Behind the torso of a patrol robot, a sloping plastic wall has an opening for service. Its cover also carries an emergency stop button, which people may hit hard.

From the middle of the cover, with y up the slope:

- The opening is 190 mm wide and about 111 mm high.
- Six M4 rivet nuts sit at x ±104 and 0, y ±69 mm. Their heads stand 1 mm above the wall.
- A foam gasket 1.5 mm thick lies on the wall. It leaves 190 × 120 mm open.
- The button needs a round hole of 22.5 mm in the middle, and clamps a thin panel.
- A blow on the button counts as 100 N. The cover must not bow enough to open the seal.
- The flat of the wall is 240 × 180 mm.
- Rain, sun, and bare hands on the edges.
- Make 60 a year.

This is a flat lid that must stay flat under a blow. A plate of 2 mm 5052 aluminium, cut by laser, is enough. Taken as a plate held along 208 × 138 mm, it gives about 0.6 mm in the middle under 100 N. The middle is open, and the seal at the edge moves less.

The lid is 226 × 156 mm. That covers the foam with lands 18 mm wide on all sides and puts each screw in the middle of its land, 9 mm from the edge. The six holes are 4.5 mm, to allow for the spread of nuts set in a formed wall. The nuts' heads stop the lid 1 mm above the wall, so the foam is always squeezed by a third.

The corners have 9 mm radii. The edges are tumbled before powder coating, because a technician holds the lid by them and paint wears through on sharp edges.

The model, in FreeCAD:

```python
"""Hatch."""

import FreeCAD as App
import Part
from FreeCAD import Vector

SIDES = (1, -1)
CLEAR = {4: 4.5}


def grid(x, y):
    return [(i * x, j * y) for i in SIDES for j in SIDES]


PANEL_HOLE = 22.5
HATCH = (226, 156)
HATCH_T = 2
HATCH_R = 9
HATCH_SCREWS = grid(104, 69) + [(0, s * 69) for s in SIDES]


def rod(d, z0, z1, at=(0, 0)):
    return Part.makeCylinder(d / 2, abs(z1 - z0), Vector(at[0], at[1], min(z0, z1)))


def holes(shape, points, d, z0, z1):
    return shape.cut([rod(d, z0, z1, p) for p in points])


def make_hatch():  # the lid over the service opening, with the stop button's hole in its middle
    x, y = HATCH
    hatch = Part.makeBox(x, y, HATCH_T, Vector(-x / 2, -y / 2, 0))
    corners = [e for e in hatch.Edges if abs(e.CenterOfMass.z - HATCH_T / 2) < 1e-6]
    hatch = hatch.makeFillet(HATCH_R, corners)
    hatch = holes(hatch, HATCH_SCREWS, CLEAR[4], 0, HATCH_T)
    hatch = holes(hatch, [(0, 0)], PANEL_HOLE, 0, HATCH_T)
    return hatch


result = make_hatch()
Part.show(result)
```
